An upright exhaust silencer stands close to a plastic hood panel, and the panel must not soften. Design what goes between them, for 60 machines a year.

Measure from the silencer's axis and from the panel's lower edge. The can is 130 mm in diameter and runs from 96 mm below that edge to 312 mm above it. A steel frame plate begins 91 mm from the axis, and the plastic lies right behind it. In front of the can, both have a large opening from 193 mm up. The engine is on the other side. The can's inlet pipe, 50 mm in diameter, enters one flank with its middle 242 mm above the edge and 25 mm from the axis toward the engine. A stay is welded to both flanks, and its top lies 18 mm below the edge.

The can shakes with the engine, and the frame does not. The part sees exhaust heat and vibration all day.

Only 26 mm separate can and frame, so the shield has to be thin and leave air on both sides. It rides on the can, so that the two never knock together.

It is a U of 1.5 mm S235 sheet, laser-cut and bent twice. Its legs are 130 mm apart inside, so they touch the can on both flanks and can be welded there. They run 10 mm past those lines to give the weld room.

The flat face stands 11.5 mm off the can and 13 mm from the frame, so heat straight from the can must cross two air gaps, and the engine's shaking has some room. The welded legs lead some heat round the first gap, mostly to the edges of the face, so the panel's temperature has to be measured at full load on the first machine.

The shield is 220 mm high, from 8 mm below the panel's edge to 212 mm above it. That covers all the plastic in front of the can. Higher up is the opening, where there is nothing to protect. The legs end 5 mm below the inlet pipe and 10 mm above the stay.

The model, in CadQuery:

```python
"""Heat shield, in the machine's coordinates: Z is up, the silencer's axis stands at x = 2640 and y = -225, the panel's lower edge lies at z = 938, and the panel is toward -Y."""

import cadquery as cq

SILENCER_AT = (2640, -225)
SILENCER_D = 130
SHIELD_Y, SHIELD_Z, SHIELD_T = -303, (930, 1150), 1.5  # keeps the silencer's heat off the hood side

(x, y), half = SILENCER_AT, SILENCER_D / 2 + SHIELD_T
depth = y + 10 - SHIELD_Y
height = SHIELD_Z[1] - SHIELD_Z[0]

# the space inside the bent sheet, open toward +Y
inside = (
    cq.Workplane("XY", origin=(x, SHIELD_Y + SHIELD_T, SHIELD_Z[0]))
    .box(2 * (half - SHIELD_T), depth, height, centered=(True, False, False))
    .faces("<Y")
    .edges("|Z")
    .fillet(SHIELD_T)
)

result = (
    cq.Workplane("XY", origin=(x, SHIELD_Y, SHIELD_Z[0]))
    .box(2 * half, depth, height, centered=(True, False, False))
    .faces("<Y")
    .edges("|Z")
    .fillet(2 * SHIELD_T)
    .cut(inside)
)
```
